Between the port arm of a survey drone and its float sits a fairing that also houses the quick coupling; 60 a year. The joint with the arm is an oval, 338 x 66 mm, whose middle lies 33 mm above the deck's crest and 10 mm inboard of it; its upward normal leans 11 degrees inboard and 2 degrees aft. The deck below is arched and 140 mm wide, with a 28 mm cable hole. Along the joint (y aft, from a point 10 mm aft of the oval's middle), 14 mm pins reach 19 mm down at y -120 and 100. They pass a 5 mm steel plate, 46 mm wide, which the collar must hold, and under it a 4 mm slide that moves 3.5 mm aft and sticks out at the stern end. A 16 mm socket with a 22 mm flange goes down at y -60 to the cable hole, which must stay dry. The joint takes 60 N·m in pitch.

The collar blends a tilted oval into an arched deck and hides a mechanism, so printing in PA12 is the plain choice. Paint seals it.

It flares downward so that about 400 mm of deck length is bonded, with a glue line of 0.15 mm that grows to 0.5 mm over the deck's crest, where the formed sheet may stay thicker. The flanks are 4 mm thick inboard and thin to about 3.5 mm outboard, where they flare most, and the hollow is open toward the deck, so powder falls out before bonding.

Under the joint it stays solid to a depth of 17 mm. The steel plate lies in a recess and stands 0.4 mm proud, so that it meets the arm before the nylon does. It is held by four M4 inserts, in pairs 160 mm apart: 60 / 0.16 = 375 N a pair, or about 190 N a screw. The slide's channel below ends 9.6 mm under the joint and runs out aft, with a pocket for a return spring.

The pins' bores are 15.5 mm wide and blind, so water in the coupling stays there. The socket stands in a 46 mm column down to the deck, and its flange presses an O-ring into a 20 mm seat.

The part in build123d (millimetres):

```python
"""Port collar.

It is drawn in the boat's frame: x to port from the boat's middle, y aft, z up from the keel line. The brief's y 0 on the joint lies at (385, 0, 205).
At the end the part is turned 28 degrees about z and 2 about x, as it lies in the powder bed."""

import functools
import math
from build123d import *

BOND = 0.15  # glue line
DRAFT = 0.045  # lean of a formed shell at its seam
CREST = 0.35  # more room on the deck's crest, where the sheet stays thick over its raised tool
COLLAR_NEST = (2, 0, 28)
POD_FULL = (2.15, 3)  # the first is the fullness of the collar's outboard half; 2 is an ellipse
FOOT_X, FOOT_Z, FOOT_TURN, FOOT_PITCH, FOOT_GAP = 385, 205, 79, 2, 0.4
FOOT_ROW = (FOOT_X, FOOT_Z, FOOT_TURN, FOOT_PITCH, -179, 159, 33, 33, 2.15)
COLLAR_ROWS = [FOOT_ROW, (389, 186, 85, 2, -212, 177, 38, 38, 2.15), (396, 165, 90, 2, -250, 186, 46, 45, 2.15),
               (398, 144, 90, 2, -290, 189, 54, 52, 2.15)]
FLOAT_X, HULL_SEAM_Z, BOW_Y, RUN_Y, STERN_Y = 395, 132, -548, 454, 565
HULL_FULL = (2.2, 2.9)
HULL_ROWS = [(BOW_Y, 29, 180, 88, 29, 24, 2.9), (-437, 46, 180, 70, 46, 34, 2.9), (-326, 60, 179, 53, 60, 43, 2.9), (-214, 67, 178, 37, 67, 52, 2.9),
             (-103, 70, 175, 21, 70, 60, 3), (8, 70, 172, 8, 70, 66, 3.3), (120, 70, 170, 1, 70, 70, 3.8), (231, 69, 168, 0, 69, 72, 4),
             (342, 67, 166, 0, 64, 72, 4), (RUN_Y, 63, 164, 0, 37, 60, 4), (STERN_Y, 57, 162, 0, 6, 31, 4)]
HULL_FLARE = [(1, 0), (0.995, 0.1), (0.97, 0.21), (0.9, 0.32), (0.78, 0.41), (0.62, 0.48), (0.45, 0.53), (0.29, 0.58), (0.16, 0.64), (0.07, 0.73), (0.02, 0.85), (0, 1), (0, 1.3)]
SUMP_HALF = 18
INSERTS = {3: 5, 4: 8, 5: 8, 6: 10, 8: 12}  # heat-set inserts: length; the hole is 1 over the thread
HARNESS_Y = -60
PLATE_T = 5
PLATE_W = 46
PEG_YS = (-120, 100)
PEG_D = 14
SADDLE_SCREWS = [(x, y) for x in (-15, 15) for y in (-90, 70)]
PLUG_D = 16
SOCKET_SEAL_SEAT = (20, 1.15)
SLIDE_TRAVEL = 3.5
SLIDE_END = 186
SLIDE_FLOOR = -9.6
POST_YS = (0, 6)
DECK_HOLE = 28
UP = (0, 0, 1)
DOWN = (0, 0, -1)
CUT = Mode.SUBTRACT


def between(rows, steps=2):
    """More rows, on smooth curves through the given ones."""
    rows = [[2 * a - b for a, b in zip(rows[0], rows[1])], *rows, [2 * a - b for a, b in zip(rows[-1], rows[-2])]]
    return [[b + t * (c - a + t * (2 * a - 5 * b + 4 * c - d + t * (3 * (b - c) + d - a))) / 2 for a, b, c, d in zip(*rows[k:k + 4])]
            for k in range(len(rows) - 3) for t in (i / steps for i in range(steps))] + [list(rows[-2])]


def spaced(low, high, steps):
    return [low + k * (high - low) / steps for k in range(steps + 1)]


def oval(start, end, above, below, full, lean=0.0, count=20):
    """Points (along, across) round a section, from its end over the top; both halves lean in by the draft."""
    points = []
    for k in range(2 * count):
        c, s = math.cos(k * math.pi / count), math.sin(k * math.pi / count)
        high, power = (above, full[0]) if k < count else (below, full[1])
        r = (abs(c) ** power + abs(s) ** power) ** (-1 / power)
        points.append(((start + end) / 2 + ((end - start) / 2 - lean * high * r * abs(s)) * r * c, high * r * s))
    return points


def inset(rings, depth, thinning=0.0):
    """The sections of the surface that lies depth inside a skin, each in its own plane; less where it lies level."""
    moved, n = [], len(rings[0])
    rings = [[p * 3 - q * 3 + r for p, q, r in zip(*rings[:3])], *rings, [p * 3 - q * 3 + r for p, q, r in zip(*rings[:-4:-1])]]
    for before, ring, after in zip(rings, rings[1:], rings[2:]):
        middle = (ring[0] + ring[n // 2]) / 2
        plane = (ring[0] - middle).cross(ring[n // 4] - middle)
        moved.append([])
        for j, point in enumerate(ring):
            along = after[j] - before[j]
            normal = (Vector(UP) if j % (n // 2) == 0 else ring[(j + 1) % n] - ring[j - 1]).cross(along).normalized()
            step = normal * math.copysign(depth - thinning * normal.Z ** 16, depth * (normal - plane * normal.dot(plane) / plane.dot(plane)).dot(point - middle))
            moved[-1].append(point - step + along * (step.dot(plane) / along.dot(plane)))
    return moved


def arch(ring, side, fair=False):
    """The upper (1) or lower (-1) half of a section; a fair one meets the other with only a mould line."""
    n = len(ring) // 2
    ring = ring if side > 0 else ring[n:] + ring[:n]
    ways = [(ring[1] - ring[0]) * 0.52 + (ring[0] - ring[-1]) * 0.48, (ring[n] - ring[n - 1]) * 0.52 + (ring[n + 1] - ring[n]) * 0.48] if fair else None
    return Edge.make_spline(ring[:n + 1], ways, parameters=list(range(n + 1)), scale=False)


def skin(rings, fair=False):
    """A section that has no width is a tip."""
    return Solid.make_loft([Wire([arch(ring, 1, fair), arch(ring, -1, fair)]) if (ring[0] - ring[1]).length else Vertex(ring[0]) for ring in rings])


def hull_ring(y, half, top, bottom, under, flare, full):
    """Below the seam a flare leads from the float's width in to the underbody's."""
    deep = HULL_SEAM_Z - bottom

    def fullness(depth):
        return (1 - (depth / deep) ** full) ** (1 / full)

    flank = [((under - DRAFT * flare * down) * fullness(flare * down) + (half - under) * out, flare * down) for out, down in HULL_FLARE]
    for angle in spaced(math.atan2(flank[-1][1] / deep, fullness(flank[-1][1])), math.pi / 2, 8)[1:]:
        c, s = abs(math.cos(angle)), math.sin(angle)
        r = (c ** full + s ** full) ** (-1 / full)
        flank.append(((under - DRAFT * deep * r * s) * r * c, deep * r * s))
    count = 2 * len(flank) - 2
    deck = oval(-half, half, top - HULL_SEAM_Z, deep, HULL_FULL, DRAFT, count)[:count]
    return [Vector(u, y, HULL_SEAM_Z + v) for u, v in deck + [(-x, -d) for x, d in flank] + [(x, -d) for x, d in flank[-2:0:-1]]]


@functools.cache
def hull_rings(least=SUMP_HALF):
    """least: the underbody's least half width; the inside stays wide enough for its walls."""
    return [hull_ring(y, half, top, bottom, max(under, least), flare, full) for y, half, top, bottom, under, flare, full in between(HULL_ROWS)]


@functools.cache
def hull_body(depth, crest=0.0):
    return skin(inset(hull_rings(), depth, crest))


def wing_body(rows, wall=0):
    """An arm or a collar; with a wall, the room in it."""
    rings = []
    for x, z, turn, pitch, lead, trail, above, below, full in between(rows, 3):
        plane = Plane(Pos(x, 0, z) * Rot(0, turn - 90, 0) * Rot(-pitch, 0, 0))
        rings.append([plane.from_local_coords((v, u, 0)) for u, v in oval(lead + 3 * wall, trail - 3 * wall, above - wall, below - wall, (POD_FULL[0], full), count=16)])
    return skin(rings, fair=True)


def block(xs, ys, zs):
    return Solid.make_box(xs[1] - xs[0], ys[1] - ys[0], zs[1] - zs[0], Plane((xs[0], ys[0], zs[0])))


def rod(d, start, way, length):
    return Solid.make_cylinder(d / 2, length, Plane(origin=start, z_dir=way))


def insert_hole(thread, mouth, way):
    return rod(thread + 1, mouth, way, INSERTS[thread] + 1.5)


def float_frame(side):
    return Pos(side * FLOAT_X, 0, 0)


def foot_frame(side):
    return Pos(side * FOOT_X, 0, FOOT_Z) * Rot(0, side * (FOOT_TURN - 90), 0) * Rot(-FOOT_PITCH, 0, 0)


def nest(angles, side=1):
    return Rot(angles[0], side * angles[1], side * angles[2])


def nested(piece, angles):
    with BuildPart() as slanted:
        add(piece.transform_shape(Matrix(nest(angles).wrapped.Transformation())))
    return slanted.part


def plate_outline(play=0.0):
    with BuildSketch(mode=Mode.PRIVATE) as outline:
        with Locations(*[(0, y) for y in PEG_YS]):
            Circle(15 + play)
        with Locations((0, PEG_YS[0] + 38), (0, PEG_YS[1] - 42)):
            Circle(PLATE_W / 2 + play)
        make_hull()
    return outline.sketch


def slide_outline(play=0.0, travel=0.0):
    """The lock slide as it lies locked; with play and travel, its channel."""
    with BuildSketch(mode=Mode.PRIVATE) as outline:
        for shift in {0, travel}:
            with Locations(*[(0, y - SLIDE_TRAVEL + shift) for y in PEG_YS]):
                Circle(12 + play)
            with Locations((0, HARNESS_Y - SLIDE_TRAVEL / 2 + shift)):
                SlotOverall(37 + 2 * play, 34 + 2 * play, rotation=90)
        with Locations((0, sum(PEG_YS) / 2)):
            Rectangle(16 + 2 * play, PEG_YS[1] - PEG_YS[0])
        with Locations((0, (PEG_YS[1] + SLIDE_END) / 2)):
            Rectangle(8 + 2 * play, SLIDE_END - PEG_YS[1])
    return outline.sketch


@functools.cache
def collar():
    foot = foot_frame(1)
    solid = [block((-60, 60), (-300, 300), (-17, 20)), rod(DECK_HOLE + 18, (0, HARNESS_Y, 0), DOWN, 80), *[rod(21, (0, y, 0), DOWN, 24) for y in PEG_YS]]
    deeper = (*COLLAR_ROWS[-1][:1], COLLAR_ROWS[-1][1] - 4, *COLLAR_ROWS[-1][2:])
    room = wing_body([*COLLAR_ROWS[:-1], deeper], 4).cut(*[foot * s for s in solid])
    channel = extrude(Pos(0, 0, SLIDE_FLOOR) * slide_outline(0.3, SLIDE_TRAVEL - 0.3), amount=12) - block((-2.7, 2.7), POST_YS, (-20, -PLATE_T))
    rooms = [block((-60, 60), (-300, 300), (-FOOT_GAP, 20)), extrude(plate_outline(0.2), amount=-PLATE_T), channel,
             block((-2.7, 2.7), (POST_YS[0] - 26, POST_YS[0]), (SLIDE_FLOOR - 1, 0)), rod(PLUG_D + 0.2, (0, HARNESS_Y, 0), DOWN, 80),
             rod(SOCKET_SEAL_SEAT[0], (0, HARNESS_Y, SLIDE_FLOOR - SOCKET_SEAL_SEAT[1]), UP, 3),
             *[rod(PEG_D + 1.5, (0, y, 0), DOWN, 21) for y in PEG_YS], *[insert_hole(4, (x, y, -PLATE_T), DOWN) for x, y in SADDLE_SCREWS]]
    with BuildPart() as saddle:
        add(wing_body(COLLAR_ROWS))
        add(room, mode=CUT)
        add(float_frame(1) * hull_body(-BOND, CREST), mode=CUT)
        for cut in rooms:
            add(foot * cut, mode=CUT)
    return nested(saddle.part, COLLAR_NEST)


result = collar()
```
